A flagon's lid turns on this pin. It goes in last, when everything round it is polished and tinned, so no heat may be used, and it must stay in for good.

Measure along the hinge from its mid-width. The handle's two fixed cheeks lie from 3.65 to 7.5 mm on each side. The first has a 4 mm bore with a 90° countersink 6 mm across at its outer face. The second has a 2.5 mm bore with a 90° countersink 3.6 mm across. Between them the lid's knuckle, 7 mm wide with a 4 mm bore, must keep turning freely.

Fixing the pin must neither swell it in the knuckle nor press the cheeks together. Nothing may stand out at the ends. Count on 100 N across the pin from a hard push of the thumb. The hinge gets wet in washing. Quantity: 1,500 a year.

Peening a plain pin would swell it and squeeze the cheeks, so I use a shouldered rivet. It is turned from drawn C260 brass, which is ductile enough to peen cold and does not rust.

The main length is 3.9 mm in diameter, giving 0.1 mm of running clearance in the 4 mm bores. At 3.65 mm from the middle it steps down to 2.4 mm. The shoulder cannot enter the second cheek's 2.5 mm bore, so it bears on the inner face there. Only the thin end is peened, into its 3.6 mm countersink, with the other head supported. The hammering force then closes on that one cheek.

The factory-turned head is 5.8 mm across at 90°. Once set, the pin is 15 mm long and flush at both ends. A pin turned to that shape could not go in: its 3.6 mm end would not pass the 2.5 mm bore. So the thin end is turned straight, 2.4 mm across and 4.5 mm long from the shoulder, which makes the unset pin 15.65 mm long. The program draws it in that state. The 0.65 mm that stands out of the cheek is enough to fill the bore and the countersink; dress any surplus flush. Even if the thin end took all 100 N in shear, its 4.5 mm² would see only 22 MPa.

CAD program (OpenSCAD, mm):

```openscad
// Hinge pin as turned, its thin end straight; that end is peened once the pin is in.

$fn = 96;

pin_d = 3.9;
pin_head = 5.8;
rivet_d = 2.4;
rivet_l = 4.5;  // from the shoulder; 0.65 mm of it stands out of the cheek, for peening
knuckle_w = 7;
knuckle_play = 0.15;
slot_w = knuckle_w + 2 * knuckle_play;
thumb_w = 15;

end = thumb_w / 2;
shoulder = -slot_w / 2;

module pin() {
    rotate_extrude()
        polygon([
            [0, shoulder - rivet_l],
            [rivet_d / 2, shoulder - rivet_l],
            [rivet_d / 2, shoulder],
            [pin_d / 2, shoulder],
            [pin_d / 2, end - (pin_head - pin_d) / 2],
            [pin_head / 2, end],
            [0, end],
        ]);
}

pin();
```
